In a tow robot's coupler, a carriage rides up and down two vertical guide rods and carries the drawbar's swing bearing behind them. This is its base plate, 150 a year. From the midpoint between the rods: guide sleeves with 32 mm spigots stand at 80 mm left and right, each with four M5 screws on a 44 mm circle. The swing housing's 70 mm spigot is 78 mm aft, with four M8 screws on an 86 mm circle. The lift actuator's 20 mm rod end dips 2.5 mm into the top at the centre, and its block has M6 screws at ±21 mm. An M10 stop screw sits 32 mm aft, and a lock with an M16 × 1.5 nose 43.7 mm left and 25.9 mm aft. The drawbar's overhang brings 60 N m about the rods' line, and towing 500 N aft.

Rods and swing axis must stay parallel, so what matters most is how the three large seats lie to each other. I laser cut the outline from 10 mm S355 and then mill all three seats in one set-up.

The shape follows the neighbours: a 58 mm wide bar with round ends under the sleeves, and a 108 mm wide tongue that ends in a round under the swing housing. Fillets of 20 mm join them, where the overhang's moment turns into the bar.

Beside the swing housing's bore 38 mm of steel is left. Even with the full moment there, 60,000/(38 × 10²/6) = 95 MPa, well below the yield of S355.

The screws thread straight into the plate, so no nuts hang below, where the drawbar swings. The centre hole is 22 mm and gives the rod end 1 mm all round. Tumbling takes the cut edges off before zinc plating.

CAD program (FreeCAD, mm):

```python
"""Lift plate. x runs left, y aft and z up from the underside; the midpoint between the rods lies at y = 72."""

import math
import FreeCAD as App
import Part
from FreeCAD import Vector

PIVOT_Y = 150
ROD_X = 80
ROD_Y = 72
LIFT_T = 10
SLEEVE_D = 32
SLEEVE_FLANGE_D = 56
SLEEVE_CIRCLE = 44
ROD_BLOCK_SCREW_X = 21
SWING_SPIGOT = 70
SWING_FLANGE_D = 104
SWING_CIRCLE = 86
STOP_R = 46
LOCK_R = 68
LOCK_TURN = 40
ROD_END_HOLE = 20.5
SIDES = (1, -1)


def sin(degrees):
    return math.sin(math.radians(degrees))


def cos(degrees):
    return math.cos(math.radians(degrees))


def both(points):
    """The points and their mirror images across the centre plane."""
    return [(side * x, y) for side in SIDES for x, y in points]


def circle(d, count, start=0, at=(0, 0)):
    return [(at[0] + d / 2 * cos(start + 360 * k / count), at[1] + d / 2 * sin(start + 360 * k / count)) for k in range(count)]


def holes(points, d):
    """Cylinders for round holes through the plate."""
    return [Part.makeCylinder(d / 2, LIFT_T + 2, Vector(x, y, -1)) for x, y in points]


def line(a, b):
    return Part.LineSegment(Vector(*a), Vector(*b)).toShape()


def arc(a, middle, b):
    return Part.Arc(Vector(*a), Vector(*middle), Vector(*b)).toShape()


RODS = both([(ROD_X, ROD_Y)])
SLEEVE_SCREWS = [place for at in RODS for place in circle(SLEEVE_CIRCLE, 4, 45, at)]
ROD_BLOCK_SCREWS = both([(ROD_BLOCK_SCREW_X, ROD_Y)])
LOCK_AT = (LOCK_R * sin(LOCK_TURN), -LOCK_R * cos(LOCK_TURN))

end_r = SLEEVE_FLANGE_D / 2 + 1
swing_r = SWING_FLANGE_D / 2 + 2
fillet_r = 20
front = ROD_Y - end_r
back = ROD_Y + end_r
fillet_x = swing_r + fillet_r
fillet_y = back + fillet_r
fillet_mid = (fillet_x - fillet_r * cos(45), fillet_y - fillet_r * sin(45))

outline = Part.Wire([
    line((-ROD_X, front), (ROD_X, front)),
    arc((ROD_X, front), (ROD_X + end_r, ROD_Y), (ROD_X, back)),
    line((ROD_X, back), (fillet_x, back)),
    arc((fillet_x, back), fillet_mid, (swing_r, fillet_y)),
    line((swing_r, fillet_y), (swing_r, PIVOT_Y)),
    arc((swing_r, PIVOT_Y), (0, PIVOT_Y + swing_r), (-swing_r, PIVOT_Y)),
    line((-swing_r, PIVOT_Y), (-swing_r, fillet_y)),
    arc((-swing_r, fillet_y), (-fillet_mid[0], fillet_mid[1]), (-fillet_x, back)),
    line((-fillet_x, back), (-ROD_X, back)),
    arc((-ROD_X, back), (-ROD_X - end_r, ROD_Y), (-ROD_X, front)),
])
plate = Part.Face(outline).extrude(Vector(0, 0, LIFT_T))

plate = plate.cut(
    holes(RODS, SLEEVE_D)
    + holes([(0, PIVOT_Y)], SWING_SPIGOT)
    + holes(SLEEVE_SCREWS, 5)
    + holes(circle(SWING_CIRCLE, 4, 45, (0, PIVOT_Y)), 8)
    + holes([(0, ROD_Y)], ROD_END_HOLE + 1.5)
    + holes(ROD_BLOCK_SCREWS, 6)
    + holes([(0, PIVOT_Y - STOP_R)], 10)
    + holes([(LOCK_AT[0], PIVOT_Y + LOCK_AT[1])], 16)
)

result = plate
Part.show(result)
```
